Between a servo's steel output gear and its position sensor sits a small coupling, which must turn the sensor through ±90° without lash, since any lash becomes a steering error. The gear has a blind recess, open downward, 4.8 mm round with a flat 1.8 mm from the axis and 2.7 mm deep; the sensor's plastic shaft comes up from below, 3.0 mm round with a flat 0.75 mm from the axis on the same side, and reaches 2.3 mm into the recess from its mouth. The torque is only the sensor's friction, the shaft is pushed in by hand force at assembly, and the yearly number is 50,000.

The load is tiny, so what counts is a fit that stays tight without a hard push. Acetal is springy and moulds accurately. The outside is 4.88 mm with its flat at 1.84 mm, which presses it into the recess by 0.08 mm. It is 2.5 mm long, which leaves 0.2 mm free at the closed end of the recess.

That press also closes the hole, so I mould it larger, at 3.10 mm, to end near 3.02 round the 3.0 mm shaft. A full press on the flat would make the push depend on every hundredth. Instead two ribs of 0.2 mm radius, 1.6 mm apart, bear on the shaft's flat with about 0.05 mm of press. They start 0.6 mm in, behind a 0.3 mm chamfer, so the shaft finds its hole first. One flat inside and one outside leave a single angle to fit it. They don't tell its ends apart: the end chamfered on the outside must go into the recess first, or the shaft meets the ribs right at the mouth, with no chamfer on the hole to guide it.

CAD program (CadQuery, mm):

```python
"""Drive insert. Keys the potentiometer's shaft to the output gear.."""

import cadquery as cq

LEAD_IN = 0.3
LIP_PLAY = 0.05  # between the hole's flat and the shaft's, once the insert is pressed in
UNIT_GAP = 0.02  # play of the hole round the shaft, on the diameter, once the insert is pressed in
INSERT_D = 4.8
INSERT_FLAT = 1.8
INSERT_L = 2.5
INSERT_PRESS = 0.08
GRIP_RIB_R, GRIP_RIB_PITCH, GRIP_PRESS = 0.2, 1.6, 0.05  # two ribs take the lash out of the flat, at a push of about 20 N
POT_SHAFT_D = 3.0
POT_FLAT = 0.75
INSERT_HOLE_D, INSERT_HOLE_FLAT = POT_SHAFT_D + UNIT_GAP + INSERT_PRESS, POT_FLAT + LIP_PLAY + INSERT_PRESS / 2


def flatted(diameter, flat):
    """A round with one flat, on +X."""
    beyond = cq.Workplane("XY", origin=(flat, 0, 0)).box(diameter, diameter, INSERT_L, centered=(False, True, False))
    return cq.Workplane("XY").circle(diameter / 2).extrude(INSERT_L).cut(beyond)


drive_insert = (
    flatted(INSERT_D + INSERT_PRESS, INSERT_FLAT + INSERT_PRESS / 2)
    .faces(">Z")
    .edges()
    .chamfer(LEAD_IN)
    .cut(flatted(INSERT_HOLE_D, INSERT_HOLE_FLAT))
)
hole_rim = drive_insert.faces("<Z").val().innerWires()
drive_insert = drive_insert.newObject(hole_rim).edges().chamfer(LEAD_IN)

ribs = (
    cq.Workplane("XY", origin=(INSERT_HOLE_FLAT - LIP_PLAY - GRIP_PRESS + GRIP_RIB_R, 0, 2 * LEAD_IN))
    .rarray(1, GRIP_RIB_PITCH, 1, 2)
    .circle(GRIP_RIB_R)
    .extrude(INSERT_L - 2 * LEAD_IN)
)

result = drive_insert.union(ribs)
```
